Each of 18 dispensing valves hangs on its own little air slide, and this part holds the slide on a common bar. 2,160 a year. It must fit anywhere along the bar, at 24 mm pitch, and go on from the bar's end.

Datum: the bar's front face and underside. The bar is 24 mm deep and 28 high, with a groove 6 wide and 3 deep along the middle of both top and underside. Its long edges and the grooves' mouths are bevelled 1.4 mm. The slide's rail, 9 mm wide, is screwed on 10 mm in front of the bar, from height -22 to 33, with M3 screws at -14.5 and 25.5. The air cylinder stands 34 mm in front, its shoulder at height 48, with an M8 x 1 nose 8 mm long pointing down. It pushes with up to 40 N. The dispensing tip, 58 mm in front, takes that push if it meets the mould. Weight matters, since the whole row moves.

If the tip meets the mould, the cylinder's 40 N acts there, 70 mm ahead of the groove's middle, so the clamp must resist 2.8 N m. I mill a C-shaped bracket, 20 mm wide, from 6061. A lip 5.4 mm wide hangs in the upper groove, and an M4 thread in the lower jaw takes a set screw straight below it.

Both jaws stay 0.7 mm off the bar, so only the lip seats and the bracket pulls up square. At 1.5 N m the screw presses with about 1,875 N; over the 2.5 mm from its axis to the lip's rear edge that holds 4.7 N m. The spine between the jaws is 10 mm thick and sees roughly 115 MPa at the upper rail thread, well under the alloy's yield.

The spine runs from -42 to 48 mm and carries the rail on two blind M3 threads. An arm 8 mm thick at its top takes the cylinder's nose. The inner corners at the bar have 2.1 mm radii, so a 4 mm cutter does the whole profile. They set the jaws' gap: at 0.3 mm they would overlap the bar's bevelled front edges by 0.04 mm; moved forward to clear them, the lip would have only 0.02 mm of play and might hang on the radii instead of seating. At 0.7 mm the radii reach just 1.4 mm past the bar's top and underside, where its bevels end, and the lip keeps its full 0.1 mm of play.

The model, in CadQuery:

```python
"""Valve bracket. Only its lip seats, on the groove's floor, straight over the set screw, so that it clamps square.

x runs to the rear and z up; the bar's front face is at x = 490, its underside at z = 922."""

import cadquery as cq

BAR_X = (490, 514)
BAR_Z = (922, 950)
BAR_GROOVE = (499, 505, 3)
SPINE_X, BRACKET_Z, CYLINDER_X, JAW = 480, (880, 970), 456, 11
JAW_RELIEF, JAW_TIP = 0.7, 3  # each jaw's gap to the bar; the upper jaw's end above the bar
GUIDE_SCREW_Z = (907.5, 947.5)
GUIDE_THREAD = 6
PITCH = {3: 0.5, 4: 0.7, 5: 0.8, 6: 1, 8: 1.25, 10: 1.5, 16: 2}


def middle(span):
    return (span[0] + span[1]) / 2


def tapped(m, depth, points, plane):
    """Blind threads, drilled three pitches deeper."""
    thread = cq.Workplane(plane).pushPoints(points).circle(m / 2).extrude(depth)
    drill = cq.Workplane(plane).pushPoints(points).circle((m - PITCH[m]) / 2).extrude(depth + 3 * PITCH[m])
    return thread.union(drill)


(low, top), front, (under, over) = BRACKET_Z, BAR_X[0], BAR_Z
lip, jaw, nose = BAR_GROOVE[0] + 0.1, BAR_GROOVE[1] + 3, CYLINDER_X - 10
lower_jaw = [(front, under - JAW), (jaw, under - JAW), (jaw, under - JAW_RELIEF), (front, under - JAW_RELIEF)]
upper_jaw = [
    (front, over + JAW_RELIEF),
    (lip, over + JAW_RELIEF),
    (lip, over - BAR_GROOVE[2]),
    (lip + 5.4, over - BAR_GROOVE[2]),
    (lip + 5.4, over + JAW_TIP),
    (front, top),
]
arm = [(nose, top), (nose, top - 8), (SPINE_X, top - 8)]
roots = [(lower_jaw[0], 5), (lower_jaw[3], 2.1), (upper_jaw[0], 2.1), (upper_jaw[1], 2.1), (arm[2], 5)]

bracket = (
    cq.Workplane("XZ")
    .polyline([(SPINE_X, low), (front, low), *lower_jaw, *upper_jaw, *arm])
    .close()
    .extrude(10, both=True)
)
for (x, z), radius in roots:
    bracket = bracket.edges(cq.selectors.NearestToPointSelector((x, 0, z))).fillet(radius)

cylinder_hole = cq.Workplane("XY", origin=(CYLINDER_X, 0, top)).circle(8 / 2).extrude(-8)
set_screw_hole = cq.Workplane("XY", origin=(middle(BAR_X), 0, under - JAW)).circle(4 / 2).extrude(JAW)
guide_holes = tapped(3, GUIDE_THREAD, [(0, z) for z in GUIDE_SCREW_Z], cq.Plane.named("YZ", origin=(SPINE_X, 0, 0)))

result = bracket.cut(cylinder_hole).cut(set_screw_hole).cut(guide_holes)
```
